- Small holding piece in a breaker's trip shaft. It keeps a spring-loaded latch up until the shaft turns.
- Datum: shaft axis; y along the breaker, z to the front (mm).
- The latch's toe is 2 thick. It rests at z 8 between y −0.6 and 0.3, and presses toward the shaft with 22 N. From y −0.6 to −2.7 the toe has a lip that hangs to z 7.4; this piece stops against it.
- Turning the shaft by at most 7° toward +y must let the toe fall past on the −y side.
- The shaft is 6 mm plastic, with a boss 6 wide that reaches y 6.5, between z −3.6 and 2.4.
- A spring of 3.2 inside diameter pushes this piece toward −y with 2.8 N. Its axis is at z 4.6 and its end at y 4.5.
- Greased once, then 8,000 operations. Yearly need: 50,000.

The toe slides off this edge at every trip, so the edge must stay sharp and smooth; plastic would wear. I blank the piece from 2 mm C45, shave the beak's top and front, as a blanked edge is partly torn, and harden it to about 50 HRC. The contact is 0.9 × 2 mm, so 22 N gives only 12 MPa.

The flat top starts at y −0.6. To release, that edge moves 0.9 mm at 8 mm from the axis, which takes 6.4°. The load passes within about 0.2 mm of the axis, so it hardly turns the shaft by itself.

Below the beak the profile steps back to y 1.3, which gives the toe room to drop. The lower body is a plain 3.2 mm wide tongue that is bonded into a pocket in the boss, where the latch's load presses it home. A 2 × 2 mm peg, 2.8 mm across its corners, centres the spring.

The part in FreeCAD (millimetres):

```python
"""Catch. The secondary latch: a steel beak in the trip bar, under the toe of the latch.

Drawn flat: X is the brief's y and Y is its z. The origin is on the shaft's axis, at the middle of the thickness.
"""

import math

import FreeCAD as App
import Part
from FreeCAD import Vector

TRIP_BAR = (60, 41)
LEVER_T = 2
CATCH_Z, LATCH_SPRING_Z, LATCH_SPRING_Y = 49, 45.6, (64.5, 71.5)


def outline(*corners):
    """A face from its corners; a third number rounds that corner."""
    points = [Vector(c[0], c[1], 0) for c in corners]
    bends = []
    for i, c in enumerate(corners):
        p = points[i]
        r = c[2] if len(c) == 3 else 0
        back = (points[i - 1] - p).normalize()
        ahead = (points[(i + 1) % len(points)] - p).normalize()
        half = back.getAngle(ahead) / 2
        reach = r / math.tan(half)
        middle = p + (back + ahead).normalize() * (r / math.sin(half) - r)
        bends.append((r, p + back * reach, middle, p + ahead * reach))

    edges = []
    for i, (r, start, middle, end) in enumerate(bends):
        edges.append(Part.LineSegment(bends[i - 1][3], start).toShape())
        if r:
            edges.append(Part.Arc(start, middle, end).toShape())
    return Part.Face(Part.Wire(edges))


top, seat, z = CATCH_Z - TRIP_BAR[1], LATCH_SPRING_Y[0] - TRIP_BAR[0], LATCH_SPRING_Z - TRIP_BAR[1]
profile = outline((1.3, -2), (seat, -2), (seat, z - 1), (seat + 2.5, z - 1, 0.5), (seat + 2.5, z + 1, 0.5), (seat, z + 1), (seat, top - 0.5, 0.8),
                  (0.4, top), (-0.6, top), (-0.6, top - 1.6), (1.3, top - 3.6, 1))
profile.translate(Vector(0, 0, -LEVER_T / 2))
catch = profile.extrude(Vector(0, 0, LEVER_T))

result = catch
Part.show(result)
```
